This piece carries the foot of a refrigerator door and ends its swing. Datum: the pivot axis, at the level on which the door's bearing flange rests; x to the hinge side, y to the rear.

- Mounting face: a vertical steel plate at y = 46, with M6 threads at x = -46, -23 and 0, at heights -18, -27 and -18.
- A fixed spindle stands on the axis. Its foot is 10 mm square and 5.5 mm long, with an M8 thread below. It must not turn under 10 N m.
- The door weighs 25 kg.
- A screw head, 13 mm across, hangs from the door between heights +2 and -6. Its centre is at x = -23, y = 6 with the door shut. It must swing freely and be stopped at 130 degrees.
- The same piece must serve a left-hung door, with everything mirrored.
- Limits: x = 21.5 at the cabinet's side, y = -22 at the front.
- Indoors, wiped wet. 1,500 a year.

An angle of 6 mm S355MC, laser-cut and bent once, carries the spindle, keeps it from turning and stops the door. This is the cold-forming grade; plain S355 may crack at the bend's 6 mm inside radius. The finished piece is zinc-plated, because it is wiped wet. The thickness follows from the spindle: its 5.5 mm foot ends 0.5 mm short of the lower face, so its nut clamps the plate. The square hole is 10.3 mm.

The door's 245 N acts 40 mm from the upright leg. That is 9,800 N mm. The pivot stands off-centre, so I count on only half of the 88 mm width: 37 MPa.

The stop is cut into the shelf's outline. An arc 14 mm wide, at 23.8 mm radius, gives the 13 mm head 0.5 mm all round, and its end meets the head at 130 degrees. A straight 17 mm slot in the middle leaves room for the head when the door is shut. The whole outline is mirrored about x = -23, so there is a second square hole and a second stop for the other hand.

The three 6.6 mm holes are drilled after bending, because two of them start less than 3 mm from the bend.

The part in CadQuery (millimetres):

```python
"""Lower bracket. About the pivot. It has a nose for each hand; the stop screw's head swings round the nose and meets the end of its track."""

from math import atan2, cos, degrees, hypot, radians, sin
import cadquery as cq

BASE = 153
PLATE = 6
DOOR_SWING = 130
PIVOT = (372, -52)
SQUARE = 10
HINGE_FOOT = 119
BRACKET_X, BRACKET_W = 349, 88
BRACKET_SCREWS = [(BRACKET_X + x, z) for x, z in [(-23, 135), (0, 126), (23, 135)]]
STOP_AT = (BRACKET_X, PIVOT[1] + 6)
STOP_HEAD = 13
STOP_PLAY = 0.5


def polar(r, angle):
    return r * cos(radians(angle)), r * sin(radians(angle))


middle, back, nose = BRACKET_X - PIVOT[0], -PLATE - PIVOT[1], 22
stop = (STOP_AT[0] - PIVOT[0], STOP_AT[1] - PIVOT[1])
swing = hypot(*stop)
end = degrees(atan2(stop[1], stop[0]) - STOP_PLAY / swing) + DOOR_SWING
half_way = (180 + end) / 2
inner = swing - STOP_HEAD / 2 - STOP_PLAY
outer = swing + STOP_HEAD / 2 + STOP_PLAY

# Bent sheet; the inside radius is one thickness
bracket = (
    cq.Workplane("YZ", origin=(middle, 0, 0))
    .moveTo(back, HINGE_FOOT - BASE)
    .lineTo(back, -2 * PLATE)
    .tangentArcPoint((back - 2 * PLATE, 0), relative=False)
    .lineTo(-nose, 0)
    .lineTo(-nose, -PLATE)
    .lineTo(back - 2 * PLATE, -PLATE)
    .tangentArcPoint((back - PLATE, -2 * PLATE), relative=False)
    .lineTo(back - PLATE, HINGE_FOOT - BASE)
    .close()
    .extrude(BRACKET_W / 2, both=True)
)

# Square hole at the pivot, and the track of the stop screw's head
track = (
    cq.Workplane("XY")
    .rect(SQUARE + 0.3, SQUARE + 0.3)
    .moveTo(*polar(outer, 180))
    .threePointArc(polar(outer, half_way), polar(outer, end))
    .tangentArcPoint(polar(inner, end), relative=False)
    .threePointArc(polar(inner, half_way), polar(inner, 180))
    .tangentArcPoint(polar(outer, 180), relative=False)
    .close()
    .extrude(-PLATE)
)
horn = (
    cq.Workplane("XY")
    .center(middle, -nose)
    .slot2D(2 * (stop[1] + 2 + nose) + STOP_HEAD + 4, STOP_HEAD + 4, 90)
    .extrude(-PLATE)
)
screws = (
    cq.Workplane("XZ", origin=(0, back, 0))
    .pushPoints([(x - PIVOT[0], z - BASE) for x, z in BRACKET_SCREWS])
    .circle(3.3)
    .extrude(PLATE)
)

result = (
    bracket
    .cut(track)
    .cut(track.mirror("YZ", (middle, 0, 0)))
    .cut(horn)
    .cut(screws)
)
```
